Job: the fixed axle of the front wheel in a crawler unit. The wheel turns on it, and a sliding block holds it at each end.

Stations are from the wheel's centre plane, alike on both sides. Two bushes of 35 mm bore run from 11 to 35 mm, with flanges out to 37 mm. Between them is an oil chamber that has to be filled through the axle once the blocks are on, and closed with an M10 × 1 plug, 8 mm long. The blocks have 30 mm bores from 37.2 to 85.5 mm; the frame's walls are at 87 mm. Each block has an 8 mm vertical cross hole for a spring pin, its centre 12 mm behind the axis at station 68. Oil must not escape along the block's bore.

The track pulls the wheel straight back with up to 69 kN. Wet, gritty surroundings. 400 a year.

Bending decides the steel. Each bush passes on 34.6 kN at station 23. If the blocks support the axle 10 mm inside their bores, the lever is 24 mm and the moment 830 N m. The 34.9 mm journal then sees about 200 MPa, which suits 42CrMo4. It is induction-hardened for the bushes.

The axle is turned from bar, 170 mm long, which puts each end 0.5 mm inside its block. At 172 mm its ends would stand 0.5 mm proud of the blocks, and rub on the frame's walls when the wheel is pushed 1 mm sideways, before the blocks can touch. Shoulders at 37.2 mm step down to ends of 29.96 mm, which slide into the blocks. Each end has an O-ring groove at station 54.

Oil enters through a 9 mm bore from one end and leaves by a 5 mm cross hole at the centre. That hole is vertical, so it opens where the rearward pull causes no bending stress. The spring pins cut a notch in the axle's rear side; this holds it both ways and leaves 3.5 mm of metal to the oil bore.

CAD program (OpenSCAD, mm):

```openscad
// Idler axle, along Z from the wheel's centre plane. Y is vertical, and +X points to the rear.

$fn = 96;
eps = 0.01;

IDLER_HALF = 46;
JOURNAL_D = 35;
BUSH_FLANGE = [47, 2];
SEAL_DEPTH = 11;
STUB_D = 30;
SHOULDER_R = 0.5;
JOURNAL = JOURNAL_D - 0.1;
AXLE_STUB = STUB_D - 0.04;
THRUST_AT = BUSH_FLANGE[1] + 0.2 - SEAL_DEPTH;  // the block's inner face, from the face of the wheel's hub
O_GROOVE_DEPTH = 2;
O_GROOVE_WIDTH = 3.4;
PLUG_D = 10;
PLUG_PITCH = 1;
PLUG_THREAD = 12;
AXLE_PIN_D = 8;
// the ends stay inside the blocks; the pin passes beside the oil way
AXLE_HALF = 85;
AXLE_O_RING_AT = 54;
OIL_WAY_D = 5;
AXLE_PIN_AT = [12, 68];
END_CHAMFER = 1;
JOURNAL_CHAMFER = 0.5;

// Corners of a section that is the same on both sides of z = 0.
function both_ends(half) =
    concat(half, [for (i = [len(half) - 1 : -1 : 0]) [half[i][0], -half[i][1]]]);

// Corners of a groove in an outside diameter, in the order of falling z.
function groove(diameter, root, start, width) = [
    [diameter / 2, start + width],
    [root / 2, start + width],
    [root / 2, start],
    [diameter / 2, start]
];

function o_ring_groove(diameter, bore, middle, width = O_GROOVE_WIDTH) =
    groove(diameter, bore - 2 * O_GROOVE_DEPTH, middle - width / 2, width);

stub = AXLE_STUB;
shoulder = IDLER_HALF + THRUST_AT;

module blank() {
    rotate_extrude()
        polygon(both_ends(concat(
            [
                [0, AXLE_HALF],
                [stub / 2 - END_CHAMFER, AXLE_HALF],
                [stub / 2, AXLE_HALF - END_CHAMFER]
            ],
            o_ring_groove(stub, STUB_D, AXLE_O_RING_AT),
            [for (a = [180 : 7.5 : 270])
                [stub / 2 + SHOULDER_R * (1 + cos(a)), shoulder + SHOULDER_R * (1 + sin(a))]],
            [
                [JOURNAL / 2 - JOURNAL_CHAMFER, shoulder],
                [JOURNAL / 2, shoulder - JOURNAL_CHAMFER]
            ]
        )));
}

module cross_hole(d) {
    rotate([90, 0, 0])
        cylinder(h = JOURNAL_D + 2, d = d, center = true);
}

difference() {
    blank();

    // plug's thread
    translate([0, 0, AXLE_HALF - PLUG_THREAD])
        cylinder(h = PLUG_THREAD + eps, d = PLUG_D);

    // oil way, along the axle and out to the journal
    translate([0, 0, -OIL_WAY_D])
        cylinder(h = AXLE_HALF + OIL_WAY_D + eps, d = PLUG_D - PLUG_PITCH);
    cross_hole(OIL_WAY_D);

    // pins
    for (side = [1, -1])
        translate([AXLE_PIN_AT[0], 0, side * AXLE_PIN_AT[1]])
            cross_hole(AXLE_PIN_D);
}
```
